The fixed half of a drone's outrunner motor carries the stator and both bearings, and passes 380 N of thrust, in either direction, and 18 N m of torque to its mount. With z = 0 on the mount's face, the mount's face reaches from x = −46 to 55 and to y = ±38, and has a 40 mm centring bore 2.5 mm deep and M5 clearance holes at (±17.5, ±30.3); the stator has a 60 mm bore from z = 15.5 to 37.5, with coils reaching down to z = 11, the bearings (32 mm outside, 9 mm wide) start at z = 6 and 28.5, and the rotating bell's skirt, 123 mm inside, ends at z = 10. Three phase leads leave toward −x under a guard about 21.7 mm wide that reaches in to x = −56; the motor works outdoors and needs cooling air, and 800 are made a year.

Everything that matters here is round and must share one axis, so the base is turned from 6061-T6, which also carries heat away from the stator.

The two bearing seats are bored from opposite ends, with a shoulder of 13.5 mm left between them. Thrust in either direction then ends on metal, not on adhesive. The stator is bonded on a 60 mm seat, against a step. At 18 N m the bond sees only 18,000 / (30 × π × 60 × 22) = 0.14 MPa.

A 2 mm spigot centres the base, and four M5 threads go through the 9 mm flange. The flange's top is 2 mm below the coils. Its rim, 122 mm across, ends 1 mm below the skirt, which leaves only a narrow gap for spray.

Twelve 12 mm holes are laid out at radius 50 for air. The one on the −x side merges into a 22 mm notch for the leads and their guard. Of the other eleven, six are open below, and five lie wholly or mostly over the mount's face. Outside radius 42 the underside is coned, which saves weight and leaves those five a gap for air, 2.5 mm high at their middle.

The part in CadQuery (millimetres):

```python
"""Motor base."""

import cadquery as cq

PILOT_D, PILOT_H, MOTOR_HOLES = 40, 2, [(x, y) for x in (-17.5, 17.5) for y in (-30.3, 30.3)]  # four M5 on a circle of 70
BEARING_D = 32
BEARING_W = 9
BEARING_ZS = (6, 28.5)
STATOR_BORE = 60
STATOR_Z = 15.5
STATOR_H = 22
BASE_T, BASE_VENTS, BASE_VENT_R, BASE_VENT_D, LEAD_W, LEAD_R = 9, 12, 50, 12, 22, 36
STATOR_TOP = STATOR_Z + STATOR_H
BASE_OUTSIDE = [(PILOT_D / 2 - 0.5, -PILOT_H), (PILOT_D / 2 - 0.02, 0.5 - PILOT_H), (PILOT_D / 2 - 0.02, 0), (42, 0), (61, 6), (61, BASE_T),
                (31.5, BASE_T), (31.5, STATOR_Z), (STATOR_BORE / 2 - 0.03, STATOR_Z), (STATOR_BORE / 2 - 0.03, STATOR_TOP - 0.5), (STATOR_BORE / 2 - 0.5, STATOR_TOP)]
SEAT_R = BEARING_D / 2 + 0.012  # H7, with retaining compound
BASE_INSIDE = [(BEARING_D / 2 + 0.5, STATOR_TOP), (SEAT_R, STATOR_TOP - 0.5), (SEAT_R, BEARING_ZS[1]), (14, BEARING_ZS[1]),
               (14, BEARING_ZS[0] + BEARING_W), (SEAT_R, BEARING_ZS[0] + BEARING_W), (SEAT_R, 0.5 - PILOT_H), (BEARING_D / 2 + 0.5, -PILOT_H)]

body = cq.Workplane("XZ").polyline(BASE_OUTSIDE + BASE_INSIDE).close().revolve(360, (0, 0, 0), (0, 1, 0))
motor_holes = cq.Workplane("XY").pushPoints(MOTOR_HOLES).circle(5 / 2).extrude(BASE_T)
vents = cq.Workplane("XY").polarArray(BASE_VENT_R, 0, 360, BASE_VENTS).circle(BASE_VENT_D / 2).extrude(BASE_T)
lead_slot = (
    cq.Workplane("XY")
    .box(80 - LEAD_R, LEAD_W, BASE_T + 1, centered=(False, True, False))
    .edges("|Z")
    .fillet(5)
    .translate((-80, 0, -1))
)

result = body.cut(motor_holes).cut(vents).cut(lead_slot)
```
